- The visible control face of a pool robot, and the upper half of the sealed pod behind it. Lights must show through it and radio must pass.
- Datum: centre of the visible face, z up.
- Deck opening: a slot with round ends, 187 × 31 mm. The piece goes in from below.
- Deck bosses with 2.3 mm pilot holes: tips at (±48, ±20, −12.5).
- Circuit board, 122 × 23 mm: upper side at z = −9.9, screws at (±28, 0).
- Soft button, 40 × 20 mm at the centre, with a 44.8 × 24.8 mm rim that stands 9.1 mm over the board and must be squeezed to seal.
- Charge socket at x = −77: M8 thread, O-ring under its flange, flange seat at z = −7.5, with a 32 mm cap over it. The cap's soft plug, 20.7 mm across and 5.5 mm long, is pressed into a 20 mm well round the socket.
- A flat base closes the pod underneath at z = −25.5, watertight for good.
- 0.4 bar outside, sun, pool water. 30,000 a year.

Light and radio both have to pass, so face and pod walls are one injection moulding in tinted polycarbonate. That leaves only the base, the button and the socket to seal against it.

The outline is 186.4 × 30.4 mm at its widest, at least 0.3 mm clear of the deck all round. Walls and face are about 2 mm. At 0.4 bar the face, 26 mm wide between its walls, sees 0.04 × 26² / (2 × 2²) = 3.4 MPa.

The button's opening is 41 × 21 mm, smaller than the button's rim. The face's underside lies 7.9 mm over the board, so it squeezes the 9.1 mm rim by 1.2 mm. A sunk well, 20 mm across, gives the charge socket a flat seat with an 8.2 mm hole.

Four ears, 2 mm thick, reach under the deck's bosses. The mould parts at these ears, and the walls have draft both ways from there.

The part in CadQuery (millimetres):

```python
"""Control strip. The tinted face and the sealed pod under it. The visible face, z = 0 in the brief, lies here at z = 220.5."""

import math
import cadquery as cq

DRAFT = 0.6
LEAN = math.tan(math.radians(DRAFT))
SIDES = (1, -1)
PILOT_S, CLEAR_S, BOSS_S = 1.15, 1.6, 3.0  # for 2.9 mm
STRIP = (186, 30)
STRIP_Z = 220.5
POD_Z = 195
POD_WALL = 2
BUTTON = (40, 20)
PORT_X = -77
PORT_R = 10
PORT_Z = 213
KEY_BOARD_Z = 209
KEY_SCREWS = [(s * 28, 0) for s in SIDES]
POD_EARS = [(x, y) for x in (-48, 48) for y in (-20, 20)]
POD_EAR_Z = 206
BOARD_T = 1.6


def turned(*points):
    """A profile of (radius, z), revolved about z."""
    return cq.Workplane("XZ").polyline(points).close().revolve(360, (0, 0), (0, 1))


def peg(r, tip, root):
    """A round boss of radius r at its tip, with draft toward its root."""
    return turned((0, tip), (r, tip), (r + abs(root - tip) * LEAN, root), (0, root))


def pilot(r, mouth, floor):
    """A screw's hole with its lead-in and draft."""
    lead = math.copysign(0.5, floor - mouth)
    return turned((0, mouth), (r + 0.5, mouth), (r + 0.05, mouth + lead), (r + 0.05 - abs(floor - mouth) * LEAN, floor), (0, floor))


def slot(size, inset, z):
    return cq.Workplane("XY", origin=(0, 0, z)).slot2D(size[0] - 2 * inset, size[1] - 2 * inset)


def drafted(size, inset, root, tip, angle=DRAFT):
    """A slot, extruded from z = root to z = tip, toward which it narrows."""
    return slot(size, inset, root).extrude(tip - root, taper=angle)


def port_well(grow=0.0):
    return peg(PORT_R + grow, PORT_Z - grow, STRIP_Z - 1 if grow else STRIP_Z + 1).translate((PORT_X, 0, 0))


# A plan with draft to both sides of a parting plane.
strip = (
    drafted(STRIP, -0.2, POD_EAR_Z, POD_Z)
    .union(drafted(STRIP, -0.2, POD_EAR_Z, STRIP_Z))
    .faces(">Z")
    .edges()
    .fillet(0.8)
)

ears = (
    cq.Sketch()
    .push([(x, y * 0.8) for x, y in POD_EARS])
    .rect(9, 16.4)
    .reset()
    .vertices()
    .fillet(3)
    .reset()
    .push(POD_EARS)
    .circle(CLEAR_S, mode="s")
    .reset()
)
strip = strip.union(cq.Workplane("XY", origin=(0, 0, POD_EAR_Z)).placeSketch(ears).extrude(POD_WALL))
strip = strip.cut(drafted(STRIP, POD_WALL, POD_Z, STRIP_Z - POD_WALL))

strip = strip.union(port_well(1.8))
for x, y in KEY_SCREWS:
    strip = strip.union(peg(BOSS_S - 0.4, KEY_BOARD_Z + BOARD_T, STRIP_Z - 1).translate((x, y, 0)))

strip = (
    strip.cut(port_well())
    .cut(cq.Workplane("XY", origin=(PORT_X, 0, PORT_Z - 3)).circle(4.1).extrude(4))
    .cut(slot(BUTTON, -0.5, STRIP_Z - 3).extrude(4))
    .cut(drafted(BUTTON, -2.2, STRIP_Z + 0.4, STRIP_Z - 1.1, 52))
)
for x, y in KEY_SCREWS:
    strip = strip.cut(pilot(PILOT_S, KEY_BOARD_Z + BOARD_T, STRIP_Z - 1.4).translate((x, y, 0)))

result = strip
```
